- This conductor links one AC lead of a moulded rectifier to the underside of one diode chip and, through a clip, to the top of another.
- Positions: x from the rectifier's middle, y up from its underside, z forward from a plane 1.0 mm off the heat sink, which the part must not cross.
- Chip: 3.3 mm square, soldered to the front at (−5.4, 6.3); sheds 5.25 W towards the sink.
- Clip foot: 1.2 × 2.2 mm (x by y) at (−2.54, 4.4).
- Lead: 1.25 mm wire going down at x −2.54, z 3.7, with a 2.2 mm head whose underside is at y 1.8. Laid in from the front; 23 N pull.
- Other live copper: x below −8.5; x below −5.9 under y 3.2; x above 0.4 under y 5.6; anything above y 10.4. Clearance 0.7 mm.
- Screw slot: x ±1.85, y 6.8 to 12.6. Clearance 1.0 mm.
- Resin front at z 5.8, underside at y 0; stay 0.9 mm inside.
- 11 A rms; 2,000,000 a year.

The chip's heat has to spread before it crosses the resin to the sink, so its pad takes the room the neighbours leave: 4.6 mm wide and 5.6 mm high. The chip has 0.65 mm of copper at the sides and below, and 1.65 mm above. With the clip's land, the flat part shows the sink about 39 mm².

The land sits low, directly over the lead, where the plate can pass under the screw slot. Its top edge at y 5.6 keeps over 1.1 mm from the slot, and a 2 mm radius fills the inner corner between land and pad.

I stamp it from 0.6 mm copper. The lower edge folds forward into a flange 4.7 mm wide that reaches the lead. Its open fork is 1.5 mm wide: the wire drops in from the front, while the 2.2 mm head stays behind the prongs and takes the pull.

The part in CadQuery (millimetres):

```python
"""Left AC plate."""

import cadquery as cq

THICK = 6.8
FRONT = 2.1  # lead row to the marked face, 1.7 to 2.3 on the KBU outline
BACK = THICK - FRONT  # lead row to the face that sits on the heat sink
SLOT_L = 5.8
SLOT_Y = 9.7
WALL = 1.2  # resin above and below the plates and round the slot
BACK_WALL = 1  # resin between the plates and the heat sink, which most of the heat crosses
PITCH = 5.08
LEAD_X = [(i - 1.5) * PITCH for i in range(4)]
PLATE_T, PLATE_BEND_R, CORNER_R = 0.6, 0.5, 0.4
GAP, BAR = 0.8, 2  # resin between two plates; narrowest copper
FORK_W, PRONG = 1.5, 0.9  # the prongs stand this far past the lead's axis
FORK_Z = BACK - BACK_WALL
FLANGE_Z = FORK_Z + PRONG
SEAT_Y = WALL + PLATE_T  # where a lead's head bears
ROOT_Y = SEAT_Y + PLATE_BEND_R  # where a flange's bend starts
OUTER_X, CLEAR_X, CLEAR_R = 10.5, 3.1, 2  # the frame's sides; its window round the slot
CLEAR_LOW = SLOT_Y - SLOT_L / 2 - WALL
MIDDLE_X, STEM_X = GAP / 2, CLEAR_X + BAR  # edges of the AC flanges
PAD_X = OUTER_X - BAR - GAP  # outer edge of the AC pads
PAD_A_LOW, PAD_A_HIGH = 4, 9.6
LEFT_AC_OUTLINE = [
    (-MIDDLE_X, ROOT_Y), (-MIDDLE_X, CLEAR_LOW), (-CLEAR_X, CLEAR_LOW, CLEAR_R), (-CLEAR_X, PAD_A_HIGH),
    (-PAD_X, PAD_A_HIGH), (-PAD_X, PAD_A_LOW), (-STEM_X, PAD_A_LOW), (-STEM_X, ROOT_Y)]
outline = LEFT_AC_OUTLINE
lead_x = LEAD_X[1]

(right, _), (left, _) = outline[0], outline[-1]

flat = cq.Workplane("XY").polyline([corner[:2] for corner in outline]).close().extrude(PLATE_T)
for x, y, *radius in outline[1:-1]:
    corner = cq.selectors.NearestToPointSelector((x, y, PLATE_T / 2))
    flat = flat.edges("|Z").edges(corner).fillet(radius[0] if radius else CORNER_R)

bend_z = PLATE_T + PLATE_BEND_R
flange = (
    cq.Workplane("YZ", origin=(left, 0, 0))
    .moveTo(ROOT_Y + PLATE_T / 2, 0)
    .lineTo(ROOT_Y, 0)
    .tangentArcPoint((WALL, bend_z), relative=False)
    .lineTo(WALL, FLANGE_Z)
    .lineTo(SEAT_Y, FLANGE_Z)
    .lineTo(SEAT_Y, bend_z)
    .tangentArcPoint((ROOT_Y, PLATE_T), relative=False)
    .lineTo(ROOT_Y + PLATE_T / 2, PLATE_T)
    .close()
    .extrude(right - left)
)

fork = (
    cq.Workplane("XZ", origin=(lead_x, SEAT_Y, FLANGE_Z))
    .slot2D(2 * PRONG + FORK_W, FORK_W, 90)
    .extrude(PLATE_T)
)

result = flat.union(flange).cut(fork).edges("|Y").edges(">Z").fillet(CORNER_R)
```
